Two of these fix an 8 kg switch, 442 mm wide and 480 mm deep, to the front posts of a 19 inch rack. Rear rails share the weight in service.

- Rack, EIA-310: M6 fixings 465.1 mm apart across and 31.75 mm in height, 482.6 mm overall, 450 mm between posts, 44.45 mm per unit.
- Switch: M4 threads in each side, 17.5 and 42.5 mm behind the front face, 12.5 mm above and below half height. The side is flat there.
- Load: 20 N down per side in service. If someone lets the switch hang from the front, each rack screw sees about 300 N along its axis.
- Screw heads must not foul the posts.
- The customer fits them with one screwdriver, and a left and right mix-up should be impossible.
- 40,000 pieces a year.

Only 4 mm is free between the switch and each post, so the leg along the side must be thin and its screws flush. I take 2 mm galvanised steel, stamped in a progressive die and bent once. That leaves 2 mm of air. The countersinks are 7.6 mm wide and 1.2 mm deep.

The part is 43 mm high and symmetrical about half height. Turned over, it is the other ear, so one tool makes both and they cannot be mixed up.

The slots are 11.8 x 7 mm, which lets an M6 screw find posts that are a little off. At least 2 mm of metal stays between slot, edge and bend.

With 300 N on a screw 10.5 mm from the middle of the side leg, half the height sees 300 x 10.5 / (21.5 x 2² / 6) = 220 MPa. That can bend this steel for good, so the switch must not be mounted without rails.

The model, in OpenSCAD:

```openscad
// Ear. The right ear; turned over, it is the left one.

$fn = 96;

WIDTH = 442;
HEIGHT = 43.7;
MID = HEIGHT / 2;
SIDES = [-1, 1];
EAR_SCREWS = [for (y = [17.5, 42.5], dz = [-12.5, 12.5]) [y, MID + dz]];
RACK_W = 482.6;
RACK_HOLES = [465.1, 31.75];
EAR_T = 2;
EAR_R = 1.6;
EAR_CORNER = 3.5;
EAR_LEG = 50;
EAR_CSK_D = 7.6;
EAR_CSK_HOLE = 5.2;
EAR_H = 43;
RACK_SLOT = [11.8, 7];  // one thickness between slot, edge and bend

x = WIDTH / 2;
eps = 0.01;

// Quarter arc about the centre of the bend, from angle a to angle b
function bend(r, a, b) = [
    for (i = [0 : $fn / 4])
        let (t = a + (b - a) * i * 4 / $fn)
        [x + EAR_T + EAR_R + r * cos(t), EAR_T + EAR_R + r * sin(t)]
];

// Angle with its bend
module angle() {
    linear_extrude(EAR_H, center = true)
        polygon(concat(
            bend(EAR_R + EAR_T, 180, 270),
            [[RACK_W / 2, 0], [RACK_W / 2, EAR_T]],
            bend(EAR_R, 270, 180),
            [[x + EAR_T, EAR_LEG], [x, EAR_LEG]]
        ));
}

// Waste outside the two rounded corners of a free end that lies at x = 0
module end_corners() {
    for (m = [0, 1])
        mirror([0, m])
            translate([-EAR_CORNER, EAR_H / 2 - EAR_CORNER])
                difference() {
                    square(EAR_CORNER + eps);
                    circle(EAR_CORNER);
                }
}

module slot(size) {
    hull()
        for (s = SIDES)
            translate([s * (size[0] - size[1]) / 2, 0])
                circle(d = size[1]);
}

// Countersunk hole, going up from its wide end at z = 0
module csk_hole() {
    translate([0, 0, -eps]) {
        cylinder(d = EAR_CSK_HOLE, h = EAR_T + 2 * eps);
        cylinder(
            d1 = EAR_CSK_D + 2 * eps,
            d2 = EAR_CSK_HOLE,
            h = (EAR_CSK_D - EAR_CSK_HOLE) / 2 + eps
        );
    }
}

difference() {
    angle();

    // Rounded corners at both free ends
    translate([RACK_W / 2, EAR_T + eps, 0])
        rotate([90, 0, 0])
            linear_extrude(EAR_T + 2 * eps)
                end_corners();
    translate([x - eps, EAR_LEG, 0])
        rotate([90, 0, 90])
            linear_extrude(EAR_T + 2 * eps)
                end_corners();

    // Rack slots
    for (s = SIDES)
        translate([RACK_HOLES[0] / 2, EAR_T + eps, s * RACK_HOLES[1] / 2])
            rotate([90, 0, 0])
                linear_extrude(EAR_T + 2 * eps)
                    slot(RACK_SLOT);

    // Countersunk screw holes
    for (p = EAR_SCREWS)
        translate([x + EAR_T, p[0], p[1] - MID])
            rotate([0, -90, 0])
                csk_hole();
}
```
